A round grill pan, fully loaded with a chicken and vegetables, weighs 47.5 N and is lifted by two of these, one in each gloved hand.

Requirements, measured from the pan's axis and underside:
- It fixes to the outside of a 0.8 mm wall that flares 36° from upright, with two 4 × 8 mm solid rivets. They sit at height 33 mm and radius 146.5 mm, 28.5° either side of the handle's middle, square to the wall.
- The pan's rim is at radius 150 mm and height 38.5 mm. Gloved fingers want 18 mm between it and the grip.
- Nothing beyond radius 190 mm.
- It must not swing under load.
- Hot fat, 230 °C and dishwashers.
- 100,000 are needed a year.

Half of 47.5 N comes to each handle, so each fixing carries about 12 N. I bend a loop from 5 mm 304 stainless rod and press its ends into ears 2 mm thick and 9.8 mm wide, the same section area as the rod. Each ear lies flat on the wall, with a 4.2 mm hole 6 mm from its end. At that hole, 12 N × 40 mm, taken wholly as bending across the flat, gives about 130 MPa in a net 5.6 × 2 mm section. Annealed 304 could yield under that at 230 °C, but pressing the ears flat hardens them.

The whole loop lies in one plane, so a wire former can bend it, at 20 mm radii. The plane tilts up 14° and puts the grip slightly above the rim. The legs splay in from the ears to a gently bowed grip, whose outside is 173 mm from the pan's axis.

Finger room is what the 5 mm rod leaves outside the rim: 173 − 5 − 150 = 18 mm, as requested. That sets the straight part of each leg (`LEG_L`) at 21 mm. With 18 mm straights the room would be 16 mm, 2 mm short. The price of the longer legs is about 6% more bending in the ears and the thin wall.

CAD program (CadQuery, mm):

```python
"""Handle, drawn flat in its own plane, with X pointing out to the grip.

The origin is 130.5 mm from the pan's axis and 31.5 mm above its underside; HANDLE_AT puts the handle there and tilts it up 14 degrees.
"""

from math import atan2, cos, degrees, radians, sin, tan
import cadquery as cq

FLOOR_R = 122.5
FLARE = 36
ROD_D, HANDLE_TILT = 5, 14
EAR_T, EAR_W, EAR_BLEND = 0.4 * ROD_D, 1.96 * ROD_D, 1.2 * ROD_D  # the rod pressed flat
EAR_L, EAR_TIP, SHANK_L = 13, 6, 20  # the flat, its hole and the first bend, from the rod's end
BEND_R, LEG_L, LEG_SPLAY, GRIP_SWEEP = 20, 21, 35, 12
RIVET_D = 4
RIVET_Z, RIVET_ANGLE = 33, 28.5
RIVET_HOLE_D = RIVET_D + 0.2  # the set shank swells to fill it
WALL = cq.Location((FLOOR_R + RIVET_Z * tan(radians(FLARE)), 0, RIVET_Z), (0, 90 + FLARE, 0))
RIVET = cq.Location((0, 0, 0), (0, 0, -RIVET_ANGLE)) * WALL
ROD_AT = (RIVET * cq.Location((0, 0, ROD_D / 2))).toTuple()[0]
HANDLE_AT = cq.Location((ROD_AT[0], 0, ROD_AT[2]), (0, -HANDLE_TILT, 0))
EAR = cq.Plane(HANDLE_AT.inverse * RIVET)
EAR = cq.Plane(EAR.origin, xDir=cq.Vector(0, 0, 1).cross(EAR.zDir), normal=EAR.zDir)


def polar(length, angle):
    """A step of the given length and heading."""
    return cq.Vector(length * cos(radians(angle)), length * sin(radians(angle)), 0)


def bend(start, end):
    """The step across a bend from one heading to another."""
    return polar(2 * BEND_R * sin(radians(abs(end - start)) / 2), (start + end) / 2)


def handle_line():
    """The rod's axis from the end of the blend to the middle of the grip: shank, bend, leg, bend, bow."""
    heading = degrees(atan2(EAR.xDir.y, EAR.xDir.x))
    start = tip.origin + polar(EAR_L + EAR_BLEND, heading)
    root = tip.origin + polar(SHANK_L, heading)
    leg = root + bend(heading, LEG_SPLAY)
    corner = leg + polar(LEG_L, LEG_SPLAY)
    bow = corner + bend(LEG_SPLAY, 90 - GRIP_SWEEP)
    return (
        cq.Workplane("XY")
        .moveTo(start.x, start.y)
        .lineTo(root.x, root.y)
        .tangentArcPoint((leg.x, leg.y), relative=False)
        .lineTo(corner.x, corner.y)
        .tangentArcPoint((bow.x, bow.y), relative=False)
        .tangentArcPoint((bow.x - bow.y * tan(radians(GRIP_SWEEP / 2)), 0), relative=False)
        .wire()
    )


tip = cq.Plane(EAR.toWorldCoords((-EAR_TIP, 0, ROD_D / 2)), xDir=EAR.yDir, normal=EAR.xDir)
flat = cq.Workplane(tip).moveTo(0, (EAR_T - ROD_D) / 2).rect(EAR_W, EAR_T).extrude(EAR_L)
blend = (
    cq.Workplane(tip)
    .workplane(offset=EAR_L)
    .moveTo(0, (EAR_T - ROD_D) / 2)
    .rect(EAR_W, EAR_T)
    .workplane(offset=EAR_BLEND)
    .circle(ROD_D / 2)
    .loft()
)
rod = (
    cq.Workplane(tip)
    .workplane(offset=EAR_L + EAR_BLEND)
    .circle(ROD_D / 2)
    .sweep(handle_line())
)
rivet_hole = cq.Workplane(EAR).circle(RIVET_HOLE_D / 2).extrude(ROD_D, both=True)

result = flat.union(blend).union(rod).cut(rivet_hole).mirror("XZ", union=True)
```
